At each end of a slide's carriage, 3 mm balls must turn from the loaded row into a return bore. Design the piece that turns them; 1,000 a year.

Datum: carriage end face x 0, centre line y 0, base underside z 0. Both sides are alike.
- Carriage: y ±30, top z 30, skirts down to z 17.5. Loaded row y 20.5, return bore 3.3 at y 25.5, both z 20.5. M2 threads y 21, z 26.8; holes 2.1 x 2 deep, y 12, z 26.8.
- Half-spool inside the turn: radius 1.8, height 4, axis y 23.
- Base ridge: outer face y 20, 90° ball groove, top z 23.5. Nut holder below z 24, within y ±12.3.
- Outside: a 1.5 steel plate over 0.5 rubber wipers, y 16 to 28.4, z 18.5 to 25.
- Ball-retaining wire, 0.9: along y 18.4, z 20.5, out to y 27.8, hooked back 2.4.

Speed 20 mm/s, greased.

The balls slide and roll through a curved channel, so I want a low-friction plastic that holds its size: acetal. The channel, seats and pegs would take many cuts each, and 1,000 a year repay a mould. It parts at the carriage face and has 0.6 degrees of draft.

The channel is 3.3 mm wide on a 2.5 mm radius, which joins row and return bore 5 mm apart. A tongue reaches into the base's groove to y 19.5 and lifts each ball out. Elsewhere the cap clears the ridge by 0.3 mm.

Two 2 mm pegs align channel and bores before the M2 screws pull it tight. The outer face has wiper seats 0.4 mm deep, so the plate squeezes the 0.5 mm rubber. Slots below them hold the wire. A depth of 6.2 mm leaves 0.75 mm between channel and wire slot. Pockets 4.5 mm deep core out the thick top.

CAD program (build123d, mm):

```python
"""End cap. The face that lies on the carriage is at x = 0."""

import math
from build123d import *

X = Vector(1, 0, 0)
Z = Vector(0, 0, 1)
SIDES = (-1, 1)
FROM_ZERO = (Align.CENTER, Align.CENTER, Align.MIN)
CLEARANCE = {1.6: 1.8, 2: 2.2, 2.5: 2.9, 3: 3.4, 4: 4.5}
LEAD_IN, RING_EDGE = 0.3, 0.2
RIDGE_Z = 23.5
RIDGE_OUT = 20
RIDGE_IN = 16
BALL_D = 3
BALL_Y, BALL_Z = 20.5, 20.5
TURN_R, RETURN_D = 2.5, 3.3
LOOP_Y = BALL_Y + TURN_R
WIRE_D, WIRE_GAP, WIRE_R, WIRE_HOOK, HOOK_Y = 0.9, 0.15, 1.4, 2.4, 27.8
WIRE_Y = BALL_Y - BALL_D / 2 - WIRE_GAP - WIRE_D / 2
UNDER_Z = 24
SKIRT_Z = 17.5
CAP_SCREW_Y = 21
CAP_SCREW_Z = 26.8
PEG_D = 2
PEG_L = 1.5
PEG_Y = 12
CAP_L = 6.2
CAP_HALF = 29.8
CAP_TOP = 29.7
CAP_GAP, DRAFT = 0.3, 0.6
SCOOP_Y, SCOOP_ROOT, SCOOP_TIP = 19.5, 1.2, 0.65
CORING = [(0, CAP_SCREW_Z, 21, 2.7), (15.6, CAP_SCREW_Z, 4.2, 2.7), (26.3, 26, 3.8, 4.2)]  # y, z, width, height
CORING_DEPTH = 4.5
GUIDE_R, GUIDE_H, GUIDE_PLAY = 1.8, 4, 0.1
GATE_ROOM_R, GATE_ROOM = 1.3, 0.4  # pockets over both flanges of a turn guide, for what is left of its gate either way up
WIPER_SEAT = 0.4
WIPER_Y, WIPER_Z, WIPER_R, WIPER_PLAY = 28.4, (18.5, 25), 0.6, 0.1
WIRE_SLOT, HOOK_ROOM = 1, 0.25
HOLDER_HALF = 12.3
CAP_SCREWS = [(s * CAP_SCREW_Y, CAP_SCREW_Z) for s in SIDES]


def drilled(points, way, d, depth):
    with Locations(*[Plane(p, z_dir=way) for p in points]):
        Cylinder(d / 2, depth, align=FROM_ZERO, mode=Mode.SUBTRACT)


def lead_in(points, way, d, size=LEAD_IN):
    """A 90 degree countersink that opens a hole of diameter d by size."""
    with Locations(*[Plane(p, z_dir=way) for p in points]):
        Cone(d / 2 + size, d / 2 - 0.1, size + 0.1, align=FROM_ZERO, mode=Mode.SUBTRACT)


def both_sides(half):
    """A whole outline from its half at positive u."""
    return [*half, *[(-u, *rest) for u, *rest in reversed(half) if u]]


def cornered(plane, corners):
    """A sketch through corners (u, v), or (u, v, radius) where they are round."""
    with BuildSketch(plane) as outline:
        Polygon(*[corner[:2] for corner in corners], align=None)
        for u, v, *radius in corners:
            if any(radius):
                fillet(outline.vertices().sort_by_distance((u, v, 0))[0], *radius)
    return outline.sketch


def cap_corners(x):
    """The end cap's outline at x from the carriage, with the draft that it has gained there."""
    d = x * math.tan(math.radians(DRAFT))
    inner, under = RIDGE_OUT + CAP_GAP + d, RIDGE_Z + CAP_GAP + d
    return both_sides([(HOLDER_HALF + 0.5, UNDER_Z + 0.2 + d), (HOLDER_HALF + 1.5, under), (inner, under), (inner, BALL_Z + SCOOP_ROOT - d),
                       (SCOOP_Y + d, BALL_Z + SCOOP_TIP - d), (SCOOP_Y + d, BALL_Z - SCOOP_TIP + d), (inner, BALL_Z - SCOOP_ROOT + d), (inner, SKIRT_Z + d),
                       (CAP_HALF - d, SKIRT_Z + d, 1.2), (CAP_HALF - d, CAP_TOP - d, 0.6)])


def cap_body():
    with BuildPart() as body:
        loft([cornered(Plane.YZ.offset(x), cap_corners(x)) for x in (0, CAP_L)], ruled=True)
    return body.part


def cap_hollows():
    """What is open toward the carriage: the ball turns, the seats of the turn guides with their gate pockets, and the coring."""
    r, seat = RETURN_D / 2, GUIDE_H / 2 + GUIDE_PLAY
    with BuildPart() as hollows:
        for s in SIDES:
            with BuildSketch(Plane.YZ.shift_origin((0, s * LOOP_Y, BALL_Z))):
                Rectangle(GUIDE_R + GUIDE_PLAY, 2 * seat, align=(Align.MIN, Align.CENTER))
                Rectangle(GATE_ROOM_R, 2 * (seat + GATE_ROOM), align=(Align.MIN, Align.CENTER))
                Rectangle(TURN_R, 2 * r, align=(Align.MIN, Align.CENTER))
                with Locations((TURN_R, 0)):
                    Circle(r)
            revolve(axis=Axis((0, s * LOOP_Y, 0), -Z), revolution_arc=180)
        with BuildSketch(Plane.YZ):
            for y, z, w, h in CORING:
                with Locations(*{(-y, z), (y, z)}):
                    RectangleRounded(w, h, 0.6)
        extrude(amount=CORING_DEPTH, taper=1)
    return hollows.part


def cap_seats():
    """What is open toward the face plate: the wipers' seats, and under each the slot that holds a leg and hook of the retaining wire."""
    floor, r = CAP_L - WIPER_SEAT - WIRE_D, WIRE_D / 2
    hook_end, bend = floor + r - WIRE_HOOK - HOOK_ROOM, WIRE_R - r
    (low, high), inner, outer, corner = WIPER_Z, RIDGE_IN - WIPER_R - WIPER_PLAY, WIPER_Y + WIPER_PLAY, WIPER_R + WIPER_PLAY
    seat = [(inner, low - WIPER_PLAY), (outer, low - WIPER_PLAY, corner), (outer, high + WIPER_PLAY, corner), (inner, high + WIPER_PLAY, corner)]
    slot = [(CAP_L, WIRE_Y), (hook_end, WIRE_Y), (hook_end, WIRE_Y + r), (floor, WIRE_Y + r, bend), (floor, HOOK_Y - r, bend), (hook_end, HOOK_Y - r),
            (hook_end, HOOK_Y - r + WIRE_SLOT), (CAP_L, HOOK_Y - r + WIRE_SLOT)]
    with BuildPart() as seats:
        extrude(cornered(Plane.YZ.offset(CAP_L), seat), amount=WIPER_SEAT, dir=-X)
        extrude(cornered(Plane.XY.offset(BALL_Z), slot), amount=WIRE_SLOT / 2, both=True)
        with Locations((floor, WIRE_Y, BALL_Z)):
            Box(CAP_L - floor, RIDGE_OUT + CAP_GAP + WIPER_PLAY - WIRE_Y, 2 * SCOOP_ROOT, align=(Align.MIN, Align.MIN, Align.CENTER))
        mirror(about=Plane.XZ)
    return seats.part


with BuildPart() as cap:
    add(cap_body())
    add(cap_hollows(), mode=Mode.SUBTRACT)
    add(cap_seats(), mode=Mode.SUBTRACT)
    screws = [(CAP_L, y, z) for y, z in CAP_SCREWS]
    drilled(screws, -X, CLEARANCE[2], CAP_L)
    lead_in(screws, -X, CLEARANCE[2], RING_EDGE)
    with Locations(*[Plane((0, s * PEG_Y, CAP_SCREW_Z), z_dir=-X) for s in SIDES]):
        Cylinder(PEG_D / 2, PEG_L, align=FROM_ZERO)
    chamfer(cap.edges().group_by(Axis.X)[0], 0.3)

result = cap.part
```
